A servo motor's stator is a ring of twelve equal segments, each wound before the ring is closed. Design the sheet from which a segment's stack is built. Datum: the motor's axis, with the tooth along x.

- Rotor: 35.3 mm across, ten poles, up to 6000 rpm; it must never touch.
- Frame: bore 56 mm, shrunk over the finished ring, which should grip by about 0.08 mm.
- Coil: 50 turns round the tooth; wire 0.6 mm over its enamel, with 0.15 mm film on every side of the slot.
- An insulator on each end of the stack has one 1.4 mm peg, 26.2 mm from the axis.
- Segments slide together along the axis and must hold as a ring until the frame is on.
- Stack 40 mm long; it must leave production as one piece.
- Winding at up to 130 °C.
- Twelve stacks a motor, 1.2 million stacks a year.

Ten poles at 6000 rpm take the field through 500 cycles a second, so the iron must be thin, insulated sheet. I take 0.5 mm M400-50A: 80 sheets a stack, 96 million a year, stamped in a progressive die.

The bore is 36 mm, which leaves 0.35 mm to the rotor. The outside is 56.08 mm for the frame's grip. The slot is 6 mm deep: nine turns and a half-turn's offset take 5.7 mm, and two films the rest. The tooth is 4.3 mm wide and its shoe 6.4, so neighbouring shoes stand about 3 mm apart.

A round rib on one side of the yoke enters a groove in the next segment. It is 1 mm wide on a 0.8 mm neck, so it slides in endways but can't pull out sideways.

Two half-sheared dimples, 1.2 mm across, lock each sheet into the next inside the die. Such a sheet can't end a stack: its pegs stand out 0.25 mm and would lock into the next stack too, so the column would never part at 40 mm. The die therefore has a punch that comes in on every 80th sheet, the one at the stack's back, and makes 1.2 mm through holes in place of its dimples. They take the pegs of the sheet in front, and nothing stands out behind. The program builds this end sheet too; its result is the sheet that makes up the other 79. A 1.6 mm hole pilots the strip, then takes the insulator's peg.

The model, in FreeCAD:

```python
"""Stator lamination."""

import math
import FreeCAD as App
import Part
from FreeCAD import Vector

STATOR_D = 56
SHRINK = 0.08  # the frame goes over the stator at 160 C; half of this is left at full load
TEETH = 12
LAMINATION = 0.5
LOCK_D, LOCK_H, TOOTH_LOCKS = 1.2, 0.25, (20.5, 23.5)  # half-sheared dimples interlock the sheets
STATOR_BORE = 36
TOOTH_W, SHOE_W = 4.3, 6.4
SHOE_X, YOKE_X = 19, 25  # the slot lies between these
SLOT_R = 0.3
JOINT_AT, JOINT_R, JOINT_OUT, JOINT_PLAY = 27, 0.5, 0.3, 0.02  # a rib, wider than its neck, locks in the neighbour's groove
PEG_X = 26.2
PEG_D = 1.6


def polar(radius, angle):
    return Vector(radius * math.cos(math.radians(angle)), radius * math.sin(math.radians(angle)), 0)


def segment():
    """One T along x: yoke, tooth and shoe, with a rib on one side and a groove on the other."""
    half, past = 180 / TEETH, math.degrees(JOINT_OUT / JOINT_AT)
    body = Part.makeCylinder((STATOR_D + SHRINK) / 2, LAMINATION, Vector(0, 0, 0), Vector(0, 0, 1), 2 * half)
    body = body.cut(Part.makeCylinder(STATOR_BORE / 2, LAMINATION))
    body = body.rotated(Vector(0, 0, 0), Vector(0, 0, 1), -half)

    slot = Part.makeBox(YOKE_X - SHOE_X, 2 * TOOTH_W, LAMINATION, Vector(SHOE_X, TOOTH_W / 2, 0))
    slot = slot.makeFillet(SLOT_R, [e for e in slot.Edges if e.BoundBox.ZLength > LAMINATION / 2])
    shoe_side = Part.makeBox(SHOE_W, SHOE_W, LAMINATION, Vector(SHOE_X - SHOE_W / 2, SHOE_W / 2, 0))
    for cutter in (slot, shoe_side):
        body = body.cut(cutter)
        body = body.cut(cutter.mirror(Vector(0, 0, 0), Vector(0, 1, 0)))
    body = body.removeSplitter()

    shoe_corners = [
        e for e in body.Edges
        if e.BoundBox.ZLength > LAMINATION / 2
        and math.isclose(abs(e.CenterOfMass.y), SHOE_W / 2, abs_tol=1e-5)
    ]
    body = body.makeFillet(SLOT_R, shoe_corners)

    body = body.fuse(Part.makeCylinder(JOINT_R, LAMINATION, polar(JOINT_AT, past + half)))
    body = body.cut(Part.makeCylinder(JOINT_R + JOINT_PLAY, LAMINATION, polar(JOINT_AT, past - half)))
    return body.removeSplitter()


def lamination(sheet, locks):
    """One sheet. Each dimple is a pit in its front and a peg on its back, which the die presses into the next sheet's pit."""
    for x in locks:
        sheet = sheet.fuse(Part.makeCylinder(LOCK_D / 2, LOCK_H, Vector(x, 0, LAMINATION)))
        sheet = sheet.cut(Part.makeCylinder(LOCK_D / 2, LOCK_H, Vector(x, 0, 0)))
    return sheet.removeSplitter()


# pilots the strip, then takes the insulator's peg
peg_hole = Part.makeCylinder(PEG_D / 2, LAMINATION, Vector(PEG_X, 0, 0))

# 79 sheets of 80; every 80th, at the stack's back, has no pegs to lock into the next stack
result = lamination(segment().cut(peg_hole), TOOTH_LOCKS)
Part.show(result)
```
